A 5.5 kg underwater teaching vehicle rests on a bench stand with four supports. This is one support.

- It stands on a 10 mm plate, over a hole 8 mm across. An M6 stud on a machine foot comes up through the hole and reaches 10 mm above the plate. Tightening the foot must clamp the plate against the support.
- Its top carries a bonded rubber pad with a round base 18 mm across. The pad's underside is 44 mm above the plate.
- It carries a quarter of the vehicle, about 14 N.
- Pool and sea water drip on it, and it is handled in class.
- 2,000 a year.

The load is tiny: 14 N on a solid bar is under 0.1 MPa. The pad, the stud and the wet bench set the shape instead.

I turn it from 304 stainless bar and passivate it, so that there is no coating to chip. The bar is 19 mm across. A 0.5 mm chamfer at the top leaves a flat of exactly 18 mm, the size of the pad's base. The pad is then bonded over its full face and no sharp steel edge stands round it.

The length is 44 mm, faced square at both ends. The M6 thread is 12 mm deep for the 10 mm of stud, so the foot pulls up on the plate before the stud bottoms. The drilled hole runs 2 mm deeper to give the tap room. Round the 8 mm hole a broad ring of the lower face still bears on the plate and keeps the post upright. Its lower edge is broken by 0.3 mm.

The model, in build123d:

```python
"""Post."""

from build123d import *

POST_D = 19
POST_H = 44
POST_THREAD = 12
PITCH = {2: 0.4, 2.5: 0.45, 3: 0.5, 4: 0.7, 5: 0.8, 6: 1}
DOWN = (Align.CENTER, Align.CENTER, Align.MAX)


def facing(point, way, across=None):
    """The place at a point whose z points that way."""
    return Location(Plane(point, across or ((0, 1, 0) if abs(way[0]) > 0.99 else (1, 0, 0) if not way[0] else (way[1], -way[0], 0)), way))


def outline(points, plane=Plane.XZ):
    """A closed sketch through points; a third number is the radius of the arc that leads to that point."""
    with BuildSketch(plane) as sketch:
        with BuildLine():
            for a, b in zip(points, [*points[1:], points[0]]):
                RadiusArc(a[:2], b[:2], b[2]) if len(b) > 2 else Line(a[:2], b[:2])
        make_face()
    return sketch.sketch


def drill(d, depth):
    Cylinder(d / 2, depth, align=DOWN, mode=Mode.SUBTRACT)


def tap(d, depth):
    drill(d, depth)
    drill(d - PITCH[d], depth + 2 * PITCH[d])


POST_OUTSIDE = [(POST_D / 2 - 0.3, 0), (POST_D / 2, 0.3), (POST_D / 2, POST_H - 0.5), (POST_D / 2 - 0.5, POST_H)]

with BuildPart() as part:
    revolve(outline([(0, 0), *POST_OUTSIDE, (0, POST_H)]), Axis.Z)
    with Locations(facing((0, 0, 0), (0, 0, -1))):
        tap(6, POST_THREAD)

result = part.part
```
